- Turns the gripper under a picking robot's platform. Datum: vertical axis, with z = 0 at the platform's mid-plane.
- Gripper: ISO 9409-1-31.5-4-M5, face at z −30.
- Bearings: two, 15 x 32 x 9, at z −14 to −5 and z 5 to 14. The inner rings are 20.6 mm outside and are clamped, with a 10 mm spacer between them, by an M15 x 1 nut, 5 mm thick.
- Drive: a universal joint's slit clamp hub from z 20 up, 12 mm bore, 13 mm usable depth, with a 4 mm cross pin 7 mm from its end. The clamp carries the torque by friction, and the pin sets the phase. The joint bends up to 29 degrees at work.
- Platform: underside at z −18, with a 24 mm opening. It has a 5 mm gauge hole 15.75 mm off the axis, for setting the turning zero.
- Loads: 100 N down, 16 N m peak.
- Wiped with damp cloths; 150 a year.

Everything here is round about one axis, so it is a turned part. Stainless 303 cuts freely and stands damp cloths without a coating that would upset the bearing fits.

The 40 mm flange is 10 mm thick and stops 2 mm below the platform. An 18.5 mm collar passes through the opening and ends at z −14 as the shoulder for the lower bearing, clear of its outer ring. The 15 mm journal runs through both bearings and carries the nut's thread. Above it a 12 mm stub, 13 mm long, enters the joint.

The stub is the thinnest section. At 16 N m its plain part sees 16 000 / 339 mm³ = 47 MPa in torsion. The bent joint adds up to 16 x tan 29° = 8.9 N m of bending, 8 900 / 170 mm³ = 52 MPa. Together that is √(52² + 3 x 47²) = 97 MPa, and 303 yields at 190 or more. The pin hole raises the stress locally, but about half of the load has passed into the clamp by there, so there is room for it.

The flange's 5 mm dowel hole goes right through. A gauge pin pushed up it finds the hole in the platform and fixes the zero without a separate mark.

The model, in FreeCAD:

```python
"""Tool spindle."""

import math

import FreeCAD as App
import Part
from FreeCAD import Vector

LEAD_IN = 0.5  # chamfer at bores and spigots
FIT = 0.03  # a pilot is this much under its bore
BEARING = (15, 32, 9)
BEARING_Z = -14
SPACER_D = 18.5
FLANGE_D, FLANGE_Z, FLANGE_T, FLANGE_PCD, FLANGE_RECESS = 40, -30, 10, 31.5, 20  # ISO 9409-1-31.5-4-M5
LOWER = dict(d=25, bore=12, half=28, stub=13, pin=4, pin_at=7)
LOWER_Z = 48


def polar(r, angle):
    return r * math.cos(math.radians(angle)), r * math.sin(math.radians(angle))


def ring(pcd, count, start=0):
    return [polar(pcd / 2, start + 360 * k / count) for k in range(count)]


def outline(*points):
    """A closed face through (x, z) points."""
    corners = [Vector(x, 0, z) for x, z in points]
    return Part.Face(Part.makePolygon(corners + corners[:1]))


def bore(d, depth, x=0, y=0, lead_in=0.0):
    """A flat-bottomed hole up from the flange's face."""
    place = Vector(x, y, FLANGE_Z)
    hole = Part.makeCylinder(d / 2, depth, place)
    if lead_in:
        hole = hole.fuse(Part.makeCone(d / 2 + lead_in, d / 2, lead_in, place))
    return hole


hub_z, journal, r = LOWER_Z - LOWER["half"], BEARING[0] / 2, (LOWER["bore"] - FIT) / 2
top, back = hub_z + LOWER["stub"], FLANGE_Z + FLANGE_T

profile = outline(
    (0, FLANGE_Z), (FLANGE_D / 2 - LEAD_IN, FLANGE_Z), (FLANGE_D / 2, FLANGE_Z + LEAD_IN),
    (FLANGE_D / 2, back - LEAD_IN), (FLANGE_D / 2 - LEAD_IN, back), (SPACER_D / 2, back), (SPACER_D / 2, BEARING_Z),
    (journal, BEARING_Z), (journal, hub_z - 0.7), (journal - 0.7, hub_z),  # M15 x 1 for the lock nut
    (r, hub_z), (r, top - LEAD_IN), (r - LEAD_IN, top), (0, top),
)
spindle = profile.revolve(Vector(0, 0, 0), Vector(0, 0, 1), 360)

spindle = spindle.cut(bore(FLANGE_RECESS, 3, lead_in=LEAD_IN))
for x, y in ring(FLANGE_PCD, 4, 45) + [(0, -FLANGE_PCD / 2)]:  # four M5, and the 5 H7 dowel hole
    spindle = spindle.cut(bore(5, FLANGE_T, x, y))

pin_hole = Part.makeCylinder(
    LOWER["pin"] / 2, LOWER["d"], Vector(-LOWER["d"] / 2, 0, hub_z + LOWER["pin_at"]), Vector(1, 0, 0)
)
spindle = spindle.cut(pin_hole)

result = spindle
Part.show(result)
```
